Every cable of our ROV enters its dry hull through this one part. It closes the aft end of an aluminium tube with a bore of 69 and an outside of 75, against 1.0 MPa.

Sizes are from the tube's axis and end face. A frame ring round the tube has six M3 threads on an 82 mm circle, the first at 30° from horizontal. Side beams leave 88.9 mm between them. The part must take:

- eight cable fittings and one vent, each with a 14 mm hexagon, an M8 stem 21 long, and a nut inside, 13 across flats and 4 thick;
- a depth sensor with a 16 mm head and an M8 stem 11 long, without a nut;
- the electronics tray, by two M3 screws 8 either side and 8 above the axis, bringing up to 23 W of heat;
- the steel strap of a zinc anode, 12 wide, clamped on bare metal under the lowest of the six flange screws.

It is opened for service and used in sea water. 100 a year.

With 23 W to pass into the water, this has to be metal: aluminium 6061, turned from a sawn slug. The holes are milled next and the cap is anodised last, so that no bare hole meets the sea beside a steel screw. Only the flange's outer face under the anode's strap is masked: through the oxide the anode would protect nothing.

The stems set the thickness. A 4 mm flange and a 12 mm spigot make 16, which leaves 5 mm of a 21 mm stem for a 4 mm nut. As a plain plate it is bent to 1.24 × (34.5 / 16)² = 6 MPa. Even with the holes that is low.

Nine clear holes of 8.2 stand every 40° at a radius of 26.5. The hexagons' corners then keep about 2 mm apart, and the nuts' corners stay 0.5 inside the tube's bore. The sensor gets its own M8 thread, 9.5 below the centre, where its head fits between them.

Two 2 mm O-rings lie in the spigot, so one scratch doesn't flood the hull. The flange is 88 across, all that the beams allow, with six 3.4 mm holes. Water presses it on to the tube, so the screws only hold it in air. The tray's threads are blind.

CAD program (CadQuery, mm):

```python
"""Rear cap. z = 0 is the tube's end face; z points aft, out of the hull, and y points up."""

import cadquery as cq

M3, M8 = 3, 8
PITCH = {M3: 0.5}
CLEAR = {M3: 3.4, M8: 8.2}
GLAND = {2: (1.6, 2.65)}  # O-ring cord: depth and width of its groove, for a squeeze of 20%
SPIGOT_PLAY = 0.08
LEAD_IN = 0.4
CAP_CORD = 2
CAP_SEALS = (3.5, 8.5)
HULL_BORE = 69
FLANGE_D, FLANGE_T, FLANGE_PCD, HULL_SPIGOT = 88, 4, 82, 12
PORT_R = 26.5
PORTS = {"starboard lamp": (10, 42), "tether": (50, 45), "accessory": (90, 50), "port lamp": (170, 138), "port": (210, 235), "aft": (250, 258), "forward": (290, 305), "starboard": (330, 305)}  # angles at which each cable fitting stands and its cable leaves; only their number is used here
VENT_PORT = 130
DEPTH_AT = (0, -9.5)
TRAY_SCREW = (8, 8)
SIDES = (-1, 1)


def turned(*points):
    """A piece turned about z from its (radius, z) outline."""
    return cq.Workplane("XZ").polyline(points).close().revolve(360, (0, 0), (0, 1))


def tapped(points, z, thread, depth):
    """Threads going up from z, each with its tap drill three pitches deeper."""
    return (
        cq.Workplane("XY", origin=(0, 0, z))
        .pushPoints(points)
        .circle(thread / 2)
        .extrude(depth)
        .pushPoints(points)
        .circle((thread - PITCH[thread]) / 2)
        .extrude(depth + 3 * PITCH[thread])
    )


def seal_groove(bore, cord, z):
    """An O-ring groove in a spigot."""
    depth, width = GLAND[cord]
    return turned((bore / 2 - depth, z - width / 2), (bore / 2, z - width / 2), (bore / 2, z + width / 2), (bore / 2 - depth, z + width / 2))


def hull_cap():
    """A flange above z = 0, and below it a spigot with two seals."""
    r = (HULL_BORE - SPIGOT_PLAY) / 2
    body = turned(
        (0, -HULL_SPIGOT),
        (r - LEAD_IN, -HULL_SPIGOT),
        (r, -HULL_SPIGOT + 2 * LEAD_IN),
        (r, 0),
        (FLANGE_D / 2, 0),
        (FLANGE_D / 2, FLANGE_T),
        (0, FLANGE_T),
    )
    for z in CAP_SEALS:
        body = body.cut(seal_groove(HULL_BORE, CAP_CORD, z - HULL_SPIGOT))
    return (
        body.faces(">Z")
        .workplane(origin=(0, 0, FLANGE_T))
        .polarArray(FLANGE_PCD / 2, 30, 360, 6)
        .hole(CLEAR[M3])
    )


cap = (
    hull_cap()
    .faces(">Z")
    .workplane(origin=(0, 0, FLANGE_T))
    .polarArray(PORT_R, VENT_PORT, 360, len(PORTS) + 1)
    .hole(CLEAR[M8])
    .pushPoints([DEPTH_AT])
    .hole(M8)
    .cut(tapped([(s * TRAY_SCREW[0], TRAY_SCREW[1]) for s in SIDES], -HULL_SPIGOT, M3, 7))
)

result = cap
```
